Three motor leads pass through a slot in an aluminium plate on a drone's arm, and the slot's edge would cut them in time. The plate is 3 mm thick; the slot is 26 x 10 mm with round ends. The leads are 2.5 mm each and lie in a row along the slot, 5.5 mm apart, the middle one at its centre. They come with a plug of 21 x 8 mm already fitted, which goes through the slot first. Protect the leads and keep them apart. The motor shakes the plate, and the place is warm, wet and in the sun. 1,200 needed each year.

The plug is on the leads before they reach the slot, so a closed bush could never be threaded over it. I make a flat piece of EPDM rubber with three 2.6 mm holes at the leads' spacing, each opened to the same long side by a 0.5 mm slit. The leads are pushed in sideways once the plug is through.

The outline is 26.6 x 10.6 mm, 0.3 mm over the slot all round. Pressed in, it holds by that squeeze, which also tightens the holes on the leads and helps the slits to close. It is as thick as the plate, 3 mm, so the whole edge is covered. EPDM stands water, sun and warmth. A flat shape cuts by laser from sheet, with no mould to pay for.

The part in CadQuery (millimetres):

```python
"""Lead bush. Slit, so that it goes round the three phase leads; it is then pressed into the motor plate's lead slot."""

import cadquery as cq

SLIP = 0.1  # each hole is so much wider than its lead
MOUNT_T = 3
LEAD_SLOT = (26, 10)
PHASE_D, PHASE_YS, BUSH_GRIP, BUSH_SLIT = 2.5, (-5.5, 0, 5.5), 0.6, 0.5

bush = (
    cq.Workplane("XY")
    .slot2D(LEAD_SLOT[0] + BUSH_GRIP, LEAD_SLOT[1] + BUSH_GRIP, 90)
    .extrude(MOUNT_T)
    .faces(">Z")
    .workplane()
    .pushPoints([(0, y) for y in PHASE_YS])
    .hole(PHASE_D + SLIP)
    .pushPoints([(-LEAD_SLOT[1] / 2, y) for y in PHASE_YS])
    .rect(LEAD_SLOT[1], BUSH_SLIT)
    .cutThruAll()
)

result = bush
```
